- Carries up to 80 A from a busbar to a DIN-rail breaker beside it.
- Datum: axis of an M5 stud that points forward out of the bar; the bar's front face.
- Breaker: its end lies 10.5 mm from the stud's axis. The terminal's opening is 9 wide and 11 deep, its rear wall level with the bar's face, and its clamp screw is 16.5 from the stud's axis.
- Identical breakers and studs stand above and below, 18 apart, at the same potential or switched apart from it.
- To change a breaker, the stud's nut comes off and the breaker is drawn straight forward, with this part still clamped in it.
- Limit: 3.5 A/mm². Closed cabinet, indoors.
- Three in each system, 6,000 a year.

The bar's face and the terminal's rear wall lie in one plane, so the strap can be flat: 3 mm copper, laser cut and tinned, with no bend.

A tooth 8 wide fits the 9 mm opening and reaches 10 mm in, 4 past the clamp screw's axis. It carries 80 / (8 × 3) = 3.3 A/mm², which is what asks for 3 mm. Over its 20.5 mm the resistance is about 15 µΩ, so it loses only 80² × 15 µΩ = 0.1 W.

The other end is a square eye of 15 mm. Studs 18 apart leave 3 mm between neighbouring eyes. Its 6 mm hole slips over the M5 stud with half a millimetre all round, so the strap comes off forwards with its breaker. Beside the hole 27 mm² remain, more than in the tooth.

The part in CadQuery (millimetres):

```python
"""Breaker strap. A tooth in a breaker's terminal, and an eye on a stud of the bar behind: the two come out together, to the front."""

import cadquery as cq

BREAKER_X = 164.5
BREAKER_L = 80
BAR_T = 3
TOOTH = 8
TOOTH_IN = 10
LINK_W = 15
LINK_X = -114

reach = LINK_X + BREAKER_X - BREAKER_L / 2 + TOOTH_IN
tooth = cq.Workplane("XY", origin=(-reach, 0, 0)).box(reach, TOOTH, BAR_T, centered=(False, True, False))

result = (
    cq.Workplane("XY")
    .box(LINK_W, LINK_W, BAR_T, centered=(True, True, False))
    .union(tooth)
    .faces(">Z")
    .workplane(origin=(0, 0, 0))
    .hole(2 * 3)
)
```
